Design the threaded seat for a levelling foot under a welded steel stand; 160 are needed a year. It is welded to the flat underside of a 40 × 40 × 3 mm tube with 4 mm outside corner radii, centred on a 13.5 mm hole that lets the foot's M12 stem rise inside. A lock nut tightens against it from below. The stand and its load weigh about 130 kg, and on an uneven floor two feet may carry everything.

The tube's own wall would give an M12 thread 3 / 1.75 = 1.7 turns, too few for a foot that is screwed up and down under load. A pad 12 mm thick gives almost seven turns, one thread diameter.

It is 30 mm square. On a 40 mm tube that leaves a 5 mm shoulder on both sides for the fillet weld: 1 mm is flat and the rest is the tube's rounded corner, which has dropped only 0.5 mm at the toe of a 3 mm fillet. And 9 mm of steel remains beside the thread for the lock nut to press on.

With two feet carrying 130 kg, each sees about 640 N. The pad spreads that over its edges into the tube, so the hole in the thin wall carries no thread load.

Mild steel welds to the tube without fuss. The blank is laser cut from plate, tapped right through in a jig, and powder coated together with the stand, with a plug in the thread, since powder there would keep the stem out.

CAD program (build123d, mm):

```python
"""Foot pad."""

from functools import cache
from build123d import *

TAB = 30
FOOT_T = 12


def span(size):
    """From and to; a single size lies evenly about 0."""
    return sorted(size) if isinstance(size, (tuple, list)) else [-size / 2, size / 2]


def block(x, y, z, mode=Mode.ADD):
    ends = [span(size) for size in (x, y, z)]
    with Locations(tuple((a + b) / 2 for a, b in ends)):
        Box(*(b - a for a, b in ends), mode=mode)


@cache
def tapped_pad(size, thickness, thread_d):
    with BuildPart() as pad:
        block(size, size, (0, thickness))
        Hole(thread_d / 2)
    return pad.part


result = tapped_pad(TAB, FOOT_T, 12)
```
